Inside a pipette's handle, one piece has to carry the whole metering works. Heights are from the handle's underside, other distances from the plunger's axis. The handle's teardrop bore has a front radius of 9.25 mm at its floor, height 3.5, and 9.87 at 65, where its rear arc of 5.1 is centred 16.5 behind. An ST2.2 × 6.5 screw enters from the floor, 11.7 behind. A Ø13.9 sleeve slides inside, and its Ø15.4 flange must stop at 15.2, with the sleeve's top at 22.2; above that only a Ø13.4 disc on the plunger moves in the bore. A volume nut with a Ø10 knurled seat and a Ø11 collar ends at 44.8, with the collar's shoulder at 40.1. Its Ø7.94 volume screw runs on up through the wheels and the collet. Three Ø14.6 wheels fill 45.2 to 62.3 and are fitted and read from the front; their pinions run on a Ø2 × 22 dowel 9.8 behind. A keyed Ø11.2 collet stands at 65.3, and a lock retainer hooks on at 68.5. A Ø3 pushrod passes 17 behind, where its buffer lands at 65.1 with 27 N. Yearly need: 20,000.

So many seats in line call for one stiff moulding, and I choose PBT with 30% glass. Two mould halves open to front and rear, and cores from both ends form the bores. The sleeve's bore tapers from Ø14.3 at its flange shoulder to Ø13.8 at the nut's shoulder, which drafts the core.

The counter chamber is open in front between two posts 9 mm wide. One pin cores both axle holes at Ø2.1, so they are in line and the dowel slips in. The nut's hole is Ø9.92, tight on the knurl.

A lug 3 mm thick reaches back into the handle's teardrop. It guides the pushrod and keeps the cylinder from turning. At the axle hole the buffer's 27 N has a lever of 7.2 mm, and the section of about 12.3 × 2.8 mm sees 12 MPa, little for this material. Above the collet's floor a Ø16.6 bead takes the lock's thrust, and keys under it take the torque. Pushrod and screw holes are drilled in one jig.

The part in CadQuery (millimetres):

```python
"""Inner cylinder."""

from math import asin, cos, radians, sin, tan
import cadquery as cq

BASE = (True, True, False)
DRAFT = 0.6
SLOPE = tan(radians(DRAFT))
GATE_FLAT = 0.4
TURNS = 20
LEAD = 25.4 / 50
STROKE = TURNS * LEAD
HANDLE_L, FLOOR_T = 93, 3.5
ROOM_LOW, ROOM_TOP = (9.25, 15.4, 4.2), (10.15, 17, 5.5)
FIXING_Y = 11.7
FIXING_PILOT = 1.75
FIXING_L = 6.5
COLLET_D = 11.2
LUG = (2, 1.5)
WHEEL_Z = 45.2
WHEEL_PITCH = 5.7
MODULE = 0.7
WHEEL_TEETH = 20
PINION_TEETH = 8
GEAR_W = 1.2
END_PLAY = 0.06
RUN = 0.2
TOOTH_GAP = 0.4
WHEEL_H = WHEEL_PITCH - END_PLAY
AXLE_Y = MODULE * (WHEEL_TEETH + PINION_TEETH) / 2
AXLE_HOLE = 2.1
AXLE_DEPTH = 22.7
PINION_Z = WHEEL_Z + WHEEL_PITCH + GEAR_W - TOOTH_GAP - WHEEL_H
DECK_T, NUT_DECK, FIT = 3, 5, 0.15
CHAMBER_LOW, CHAMBER_TOP = WHEEL_Z - END_PLAY, WHEEL_Z + 3 * WHEEL_PITCH
CHAMBER_R, POST_W, BOSS_R = 7.6, 9, 2.2
COLLET_Z = CHAMBER_TOP + DECK_T
NUT_L = 7.5
NUT_HOLE = 9.92
NUT_TOP = CHAMBER_LOW - 0.3
NUT_Z = NUT_TOP - NUT_L
SLEEVE_D, SLEEVE_BORE, SLEEVE_TOP = 15, 12.6, 71
BEAD_D, BEAD_Z, SLEEVE_KEY = 16.6, 68.5, (18.6, 3)  # the bead takes the lock's thrust, the keys its torque
GUIDE_BORE, FLANGE_BORE = 14.1, 15.7
SCREW_D = 7.94
SCREW_Z = NUT_Z - 0.8
PLUG_SET = 1
HEX_Z = SCREW_Z - PLUG_SET - 0.2
PULL_T = 3
RIM_Z = HEX_Z - PULL_T - STROKE
STOP_L = 12.5
STOP_FLANGE_T = 1.5
STOP_SPIGOT = 4
STOP_Z = RIM_Z - STOP_L
PUSH_Y = 17
PUSH_GUIDE = 3.2


def turned(*profile):
    """A solid of revolution about z from (radius, z) corners."""
    return cq.Workplane("XZ").polyline(profile).close().revolve(360, (0, 0, 0), (0, 1, 0))


def drafted(*profile):
    """A wide slab along x from (y, z) corners."""
    return cq.Workplane("YZ").polyline(profile).close().extrude(30, both=True)


def shelf(low, top, parting=0):
    """A slab that thins by the draft to both sides of a parting across y."""
    fall = 30 * SLOPE
    return drafted((parting, low), (parting + 30, low + fall), (parting + 30, top - fall), (parting, top), (parting - 30, top - fall), (parting - 30, low + fall))


def teardrop(z, front_r, rear_y, rear_r, front_y=0):
    """Two circles on the y axis and their tangents, at height z."""
    lean = asin((front_r - rear_r) / (rear_y - front_y))
    fx, fy, rx, ry = front_r * cos(lean), front_y + front_r * sin(lean), rear_r * cos(lean), rear_y + rear_r * sin(lean)
    return (
        cq.Workplane("XY", origin=(0, 0, z))
        .moveTo(-fx, fy)
        .threePointArc((0, front_y - front_r), (fx, fy))
        .lineTo(rx, ry)
        .threePointArc((0, rear_y + rear_r), (-rx, ry))
        .close()
    )


def blend(low, top, share, less):
    front_r, rear_y, rear_r = (a + (b - a) * share for a, b in zip(low, top))
    return front_r - less, rear_y, rear_r - less


def room(z, less=0):
    return blend(ROOM_LOW, ROOM_TOP, (z - FLOOR_T) / (HANDLE_L - FLOOR_T), less)


def cylinder_cores():
    """The lower bore with the nut's seat, the upper bore for the collet, and one pin through both lugs of the axle."""
    deck, shoulder = CHAMBER_LOW - NUT_DECK, STOP_Z + STOP_SPIGOT + STOP_FLANGE_T
    lower = turned((0, -20), (FLANGE_BORE / 2 + 0.4, -20), (FLANGE_BORE / 2, shoulder), (GUIDE_BORE / 2 + 0.1, shoulder), (GUIDE_BORE / 2 - 0.15, deck),
                   (NUT_HOLE / 2, deck), (NUT_HOLE / 2, WHEEL_Z), (0, WHEEL_Z))
    upper = turned((0, CHAMBER_TOP - 0.1), (SCREW_D / 2 + FIT, CHAMBER_TOP - 0.1), (SCREW_D / 2 + FIT, COLLET_Z), (SLEEVE_BORE / 2 - 0.1, COLLET_Z),
                   (SLEEVE_BORE / 2 + 0.2, SLEEVE_TOP + 20), (0, SLEEVE_TOP + 20))
    # keyway for the collet
    keyway = cq.Workplane("XY", origin=(0, 0, COLLET_Z - LUG[1] - RUN)).box(COLLET_D + 2 * RUN, LUG[0] + RUN, LUG[1] + RUN, centered=BASE)
    pin = cq.Workplane("XY", origin=(0, AXLE_Y, COLLET_Z - AXLE_DEPTH)).circle(AXLE_HOLE / 2).extrude(2 * AXLE_DEPTH)
    return lower, upper.union(keyway), pin


drilled = True

back, rise = AXLE_Y - BOSS_R, 20 * SLOPE
bosses = [(AXLE_Y, back, COLLET_Z - AXLE_DEPTH - 1.7, PINION_Z - END_PLAY), (AXLE_Y, back, PINION_Z + 2 * WHEEL_PITCH, COLLET_Z - 1), (FIXING_Y, FLANGE_BORE / 2, FLOOR_T, FLOOR_T + 8)]
cylinder = turned((0, FLOOR_T), (room(FLOOR_T, FIT)[0], FLOOR_T), (room(COLLET_Z, FIT)[0], COLLET_Z - 1), (SLEEVE_D / 2, COLLET_Z),
                  (SLEEVE_D / 2, BEAD_Z), (BEAD_D / 2, BEAD_Z), (BEAD_D / 2, SLEEVE_TOP), (0, SLEEVE_TOP))

# keys for the lock retainer
keys = cq.Workplane("XY", origin=(0, 0, COLLET_Z - 1)).box(*SLEEVE_KEY, BEAD_Z - COLLET_Z + 1, centered=BASE)
cylinder = cylinder.union(keys)

# the pushrod's lug keys it in the handle
lug = teardrop(CHAMBER_TOP, *room(CHAMBER_TOP, FIT - 0.05)).extrude(DECK_T).intersect(shelf(CHAMBER_TOP, COLLET_Z))
flat_y = sum(room(CHAMBER_TOP, FIT)[1:]) - GATE_FLAT  # flat for the gate
lug = lug.cut(cq.Workplane("XY", origin=(0, flat_y, CHAMBER_TOP - 1)).box(30, 10, DECK_T + 2, centered=(True, False, False)))
cylinder = cylinder.union(lug)

# counter chamber between two posts
chamber = drafted((back + 3, CHAMBER_LOW - 0.04), (back, CHAMBER_LOW), (back - 20, CHAMBER_LOW - rise), (back - 20, CHAMBER_TOP + rise), (back, CHAMBER_TOP), (back + 3, CHAMBER_TOP + 0.04))
post = (
    cq.Workplane("XY", origin=(0, 0, SCREW_Z))
    .polyline([(CHAMBER_R, POST_W / 2), (CHAMBER_R + 0.1, -POST_W / 2), (12, -POST_W / 2), (12, POST_W / 2)])
    .close()
    .extrude(COLLET_Z - SCREW_Z)
)
cylinder = cylinder.cut(chamber.cut(post).cut(post.mirror("YZ")))

for y, front, low, top in bosses:  # for the axle and the fixing screw
    boss = (
        cq.Workplane("XY", origin=(0, 0, low))
        .moveTo(-BOSS_R - 0.1, front)
        .lineTo(BOSS_R + 0.1, front)
        .lineTo(BOSS_R, y)
        .threePointArc((0, y + BOSS_R), (-BOSS_R, y))
        .close()
        .extrude(top - low)
    )
    cylinder = cylinder.union(boss.intersect(shelf(low, top, front)))

for core in cylinder_cores():
    cylinder = cylinder.cut(core)

if drilled:
    for y, d, low, top in ((PUSH_Y, PUSH_GUIDE, CHAMBER_TOP, COLLET_Z), (FIXING_Y, FIXING_PILOT, FLOOR_T, FLOOR_T + FIXING_L)):
        cylinder = cylinder.cut(cq.Workplane("XY", origin=(0, y, low)).circle(d / 2).extrude(top - low))

result = cylinder
```
